Two of this piece, the second turned over, form the cage that houses two plug-in power modules: 20,000 a year. The cage is 84 mm wide, 82 high and 216 long. Measure from its front edge and centre plane.

- Modules: 40 x 79.6 x 180 mm, centred 20.8 mm either side. Each slides in from the front with about 0.3 mm of play a side and must stop with its rear edge at 180 mm, under a 100 N push.
- Latch: two barbs a module, 0.8 mm thick, 4.4 mm either side of its middle, 11.7 to 19.8 mm back, dropping through the floor.
- Mounting ears: M3 screws from inside, 7.4 mm back, 30.5 mm above and below mid-height on each side.
- Rear bracket: inside the cage, one M3 screw at the middle of each wall, 212.2 mm back.

All these screws are countersunk, with small heads 4.5 mm across; the standard 5.5 mm head would stand 0.5 mm proud. No screw head may stand into a module's way. Cooling air must also enter through the walls behind the modules. Server air, 40 °C.

One shape used twice saves a large press tool, so I fold an L: roof, one wall, and an 11 mm lap that covers the other half's wall. It is 0.91 mm galvanised steel from a progressive die. Three half-shears, 3 mm across, drop into 3.3 mm holes in the other half's lap and locate it for three spot welds.

The guides are lanced from the sheet, so they need no extra parts. A 73 mm lance parts the bays, and turning the piece over gives one in the roof and one in the floor. Two 9.5 mm wide lances stop the modules at 180 mm. Even with all 100 N on one, at a lever of about 2 mm, it sees some 150 MPa.

The latch slots are 2.2 x 9.3 mm, which leaves the barbs 0.7 mm at the front. They appear in the roof too, where they do nothing.

Screw holes are countersunk, to keep heads flush. The vents are 3 mm slots at 4.5 mm pitch; their 1.5 mm webs are over one and a half times the sheet, which the punches need.

The part in FreeCAD (millimetres):

```python
"""Cage half. Roof, right wall and the lap over the other half, which is the same piece turned over."""

import math

import FreeCAD as App
import Part
from FreeCAD import Vector

T = 0.91
BEND_R = 0.8
LANCE_R = 0.2
RELIEF = 1.5
M3_HEAD = 4.5
M3_CLEAR = 3.4
W, H, L = 84, 82, 216
MID = H / 2
BAY_X = (W / 2 - T / 2) / 2
LAP_Y, LAP_H = (20, 198), 11
SEAM_Z, PEG_Y, WELD_Y, PEG_D, PEG_H, WELD_D = 6, (25.5, 109.5, 193), (33.5, 103.5, 187), 3, 0.5, 5
VENT_L, VENT_W, VENT_PITCH, VENT_Y, ROOF_VENT_X = 12.7, 3, 4.5, (190.3, 204.8), 20.6
GUIDE_Y, GUIDE_L, GUIDE_H = 64.5, 73, 10.3
STOP_X, STOP_W, STOP_H = 22.5, 9.5, 3.5
CATCH_X, CATCH_W, CATCH_Y = 4.4, 2.2, (11, 20.3)
WINDOW_X, WINDOW_Y, WINDOW = 14.4, 14.5, (6.3, 7)
ROOF_HOLE_X, ROOF_HOLE_Y, ROOF_HOLE_D = 28.5, 5.3, 4
REAR_SCREW_Y = 212.2
EAR_SCREW_Y, EAR_SCREW_Z = 7.4, 30.5
MOD_L = 180
SIDES = (-1, 1)

X, Y, Z = Vector(1, 0, 0), Vector(0, 1, 0), Vector(0, 0, 1)


def folded(points, t, extrusion, r=BEND_R):
    """Sheet of thickness t, folded square along a middle line of three points and extruded along a vector."""
    start, corner, end = points
    legs = (start - corner, end - corner)
    a, b = (leg.Length for leg in legs)
    u, v = (leg.normalize() for leg in legs)

    def at(i, j):
        """The point i along the first leg and j along the second, from the corner."""
        return corner + u * i + v * j

    h = t / 2
    c = h + r  # centre of the bend
    outer = c - (r + t) * math.sqrt(0.5)
    inner = c - r * math.sqrt(0.5)
    edges = [
        Part.LineSegment(at(a, -h), at(c, -h)),
        Part.Arc(at(c, -h), at(outer, outer), at(-h, c)),
        Part.LineSegment(at(-h, c), at(-h, b)),
        Part.LineSegment(at(-h, b), at(h, b)),
        Part.LineSegment(at(h, b), at(h, c)),
        Part.Arc(at(h, c), at(inner, inner), at(c, h)),
        Part.LineSegment(at(c, h), at(a, h)),
        Part.LineSegment(at(a, h), at(a, -h)),
    ]
    return Part.Face(Part.Wire([edge.toShape() for edge in edges])).extrude(extrusion)


def vent(centre, along, across, depth):
    """Slot with round ends, extruded along the vector depth."""
    s = along * ((VENT_L - VENT_W) / 2)
    e = along * (VENT_L / 2)
    r = across * (VENT_W / 2)
    edges = [
        Part.LineSegment(centre - s + r, centre + s + r),
        Part.Arc(centre + s + r, centre + e, centre + s - r),
        Part.LineSegment(centre + s - r, centre - s - r),
        Part.Arc(centre - s - r, centre - e, centre - s + r),
    ]
    return Part.Face(Part.Wire([edge.toShape() for edge in edges])).extrude(depth)


def roof_window(x, y, width, length):
    """Box through the roof, centred on x and y."""
    return Part.makeBox(width, length, T, Vector(x - width / 2, y - length / 2, H - T))


def countersink(place, direction):
    """Screw hole through the sheet with a 90 degree countersink at the place."""
    hole = Part.makeCylinder(M3_CLEAR / 2, T, place, direction)
    return hole.fuse(Part.makeCone(M3_HEAD / 2, M3_HEAD / 2 - T, T, place, direction))


roof = H - T / 2
half = folded(
    [Vector(-W / 2, 0, roof), Vector(W / 2 - T / 2, 0, roof), Vector(W / 2 - T / 2, 0, T)],
    T,
    Y * L,
)

seam_y, seam_l = LAP_Y[0] - RELIEF, LAP_Y[1] - LAP_Y[0] + 2 * RELIEF
half = half.cut(Part.makeBox(RELIEF, seam_l, T, Vector(-W / 2, seam_y, H - T)))
half = half.cut(Part.makeBox(T, seam_l, BEND_R, Vector(W / 2 - T, seam_y, T)))
half = half.fuse(
    folded(
        [
            Vector(-W / 2 + 3, LAP_Y[0], roof),
            Vector(-W / 2 - T / 2, LAP_Y[0], roof),
            Vector(-W / 2 - T / 2, LAP_Y[0], H - LAP_H),
        ],
        T,
        Y * (LAP_Y[1] - LAP_Y[0]),
    )
)

# wall vents
places = [(VENT_Y[0], MID + i * VENT_PITCH) for i in range(-6, 7)]
places += [(VENT_Y[1], MID + i * VENT_PITCH) for i in range(-8, 9) if abs(i) > 1]
half = half.cut([vent(Vector(W / 2, y, z), Y, Z, X * -T) for y, z in places])

# roof openings
openings = [roof_window((T - GUIDE_H) / 2, GUIDE_Y, GUIDE_H + T, GUIDE_L)]
for side in SIDES:
    for i in range(6):
        x = side * ROOF_VENT_X + (i - 2.5) * VENT_PITCH
        openings.append(vent(Vector(x, VENT_Y[1], H), Y, X, Z * -T))
    for i in (-1, 1):
        openings.append(
            roof_window(side * BAY_X + i * CATCH_X, sum(CATCH_Y) / 2, CATCH_W, CATCH_Y[1] - CATCH_Y[0])
        )
    openings.append(roof_window(side * BAY_X + WINDOW_X, WINDOW_Y, *WINDOW))
    openings.append(Part.makeCylinder(ROOF_HOLE_D / 2, T, Vector(side * ROOF_HOLE_X, ROOF_HOLE_Y, H - T)))
    openings.append(roof_window(side * STOP_X, MOD_L + STOP_H / 2, STOP_W, STOP_H + T))
half = half.cut(openings)

# guide between the bays
guide_start = GUIDE_Y - GUIDE_L / 2
half = half.fuse(
    folded(
        [Vector(2, guide_start, roof), Vector(0, guide_start, roof), Vector(0, guide_start, roof - GUIDE_H)],
        T,
        Y * GUIDE_L,
        LANCE_R,
    )
)
for side in SIDES:  # end stops
    x = side * STOP_X - STOP_W / 2
    half = half.fuse(
        folded(
            [
                Vector(x, MOD_L - 2, roof),
                Vector(x, MOD_L + T / 2, roof),
                Vector(x, MOD_L + T / 2, roof - STOP_H),
            ],
            T,
            X * STOP_W,
            LANCE_R,
        )
    )

screws = [countersink(Vector(W / 2 - T, EAR_SCREW_Y, MID + side * EAR_SCREW_Z), X) for side in SIDES]
screws.append(countersink(Vector(W / 2, REAR_SCREW_Y, MID), X * -1))
screws.append(countersink(Vector(0, REAR_SCREW_Y, H), Z * -1))
half = half.cut(screws)

# half-shears that locate the seam
half = half.fuse([Part.makeCylinder(PEG_D / 2, PEG_H, Vector(W / 2, y, SEAM_Z), X) for y in PEG_Y])
half = half.cut([Part.makeCylinder(PEG_D / 2, PEG_H, Vector(W / 2 - T, y, SEAM_Z), X) for y in PEG_Y])
half = half.cut(
    [Part.makeCylinder((PEG_D + 0.3) / 2, T, Vector(-W / 2 - T, y, H - SEAM_Z), X) for y in PEG_Y]
)

# dents of the spot welds
dent_r = WELD_D / 2 - 0.1 * math.tan(math.radians(75))
half = half.cut(
    [Part.makeCone(WELD_D / 2, dent_r, 0.1, Vector(-W / 2 - T, y, H - SEAM_Z), X) for y in WELD_Y]
)

result = half.removeSplitter()
Part.show(result)
```
